A robot joint's motor needs a rear closure that holds the shaft's second bearing and carries brake and electronics. Datum: the motor housing's rear face and axis, x towards the joint's side port, z rearward, in mm. The housing is 116 outside and 100 bore, with M4 threads on a 108 circle at 45°, 135°, 225° and 315°. The bearing, 25 × 47 × 12, lies from z −4 to 8, floats, and is pushed by a wave spring of up to 80 N in a 0.7 gap behind it. A brake disc spins from z 11 on. Three M3 posts stand on z 10 at radius 61, at 60°, 180° and 300°, and a brake block is held by M3 screws at (±3.6, 41.2). The surrounding casting has a 71 radius, and the motor's wires must pass between it and this piece on the x side. Make 60 a year.

The bearing has to run true to the motor, so seat and centring spigot are turned on one piece of 6061-T6. The spigot is 99.98 mm in the 100 mm bore and 4 mm deep. The bearing seat is 47.01 mm, which lets the outer ring slide under its spring. A 1.3 mm lip at the back holds the spring and leaves a 41 mm opening for the shaft.

The plate is 10 mm thick, ending 1 mm below the spinning brake disc, and 138 mm across, 2 mm clear of the casting. On the port side a flat is milled 58 mm from the axis, level with the motor housing. It opens a 13 mm gap for the wires.

Four 4.5 mm holes take the M4 screws. The three post threads go through the plate, and the brake block's two go through plate and spigot, so none of the taps works in a blind hole.

The model, in FreeCAD:

```python
"""End shield large. z starts at the joint's output face: the motor housing's rear face, the brief's datum, lies at z = 127."""

import math
import FreeCAD as App
import Part
from FreeCAD import Vector

PILOT_PLAY = 0.02  # play of this piece's spigot in the motor housing, finish-turned to H6/g5
BRAKE_ANGLE = 90
POST_ANGLES = (60, 180, 300)

r = 75
motor_radii = (58, 50, 31)  # housing, stator, rotor
motor_z = 127
shield_z = 137
shield_screw = (4, 16)
bearing = (6005, 25, 47, 12)  # number, bore, outside, width
pin_r = 31
post_r = 61
rear_z = shield_z - 2 - bearing[3]

CLEAR = {2.5: 2.9, 3: 3.4, 4: 4.5, 5: 5.5, 6: 6.6, 8: 9, 10: 11}
UP = Vector(0, 0, 1)
DOWN = Vector(0, 0, -1)


def corners(points):
    """Each corner of an outline in (radius, height) as one point or two (a chamfer). A point's third number is its chamfer."""
    out = []
    for before, p, after in zip([points[-1], *points], points, [*points[1:], points[0]]):
        here = Vector(p[0], 0, p[1])
        if len(p) > 2:
            for q in (before, after):
                way = (Vector(q[0], 0, q[1]) - here).normalize()
                out.append(here + way * p[2])
        else:
            out.append(here)
    return out


def turned(section):
    """A section in (radius, height), revolved."""
    points = corners(section)
    face = Part.Face(Part.makePolygon(points + [points[0]]))
    return face.revolve(Vector(0, 0, 0), UP, 360)


def polar(r, angle, z=0):
    return Vector(r * math.cos(math.radians(angle)), r * math.sin(math.radians(angle)), z)


def spaced(n):
    return [180 / n + 360 * k / n for k in range(n)]


def bore(places, d, depth):
    return [Part.makeCylinder(d / 2, depth, p, DOWN) for p in places]


BLOCK_SCREWS = [Vector(10.2, -3.6, 0), Vector(10.2, 3.6, 0)]
brake_place = App.Placement(Vector(0, 0, 0), App.Rotation(UP, BRAKE_ANGLE)) * App.Placement(Vector(pin_r, 0, shield_z), App.Rotation())

top, seat, pilot = shield_z, bearing[2] / 2 + 0.005, motor_radii[1] - PILOT_PLAY / 2
section = [
    (seat, rear_z, 0.5),
    (pilot, rear_z, 0.4),
    (pilot, motor_z),
    (r - 6, motor_z, 0.3),
    (r - 6, top, 0.3),
    (seat - 3, top, 0.4),
    (seat - 3, top - 1.3),
    (seat, top - 1.3),
]

shield_screws = [polar((motor_radii[0] + motor_radii[1]) / 2, a, top) for a in spaced(4)]
holes = bore(shield_screws, CLEAR[shield_screw[0]], top - motor_z)
holes += bore([polar(post_r, a, top) for a in POST_ANGLES], 3, top - motor_z)
holes += bore([brake_place.multVec(p) for p in BLOCK_SCREWS], 3, top - rear_z)

part = turned(section)
flat = Part.makeBox(r - motor_radii[0], 2 * r, shield_z - rear_z, Vector(motor_radii[0], -r, rear_z))
part = part.cut(flat)  # the wires pass this flat
part = part.cut(holes)

result = part
Part.show(result)
```
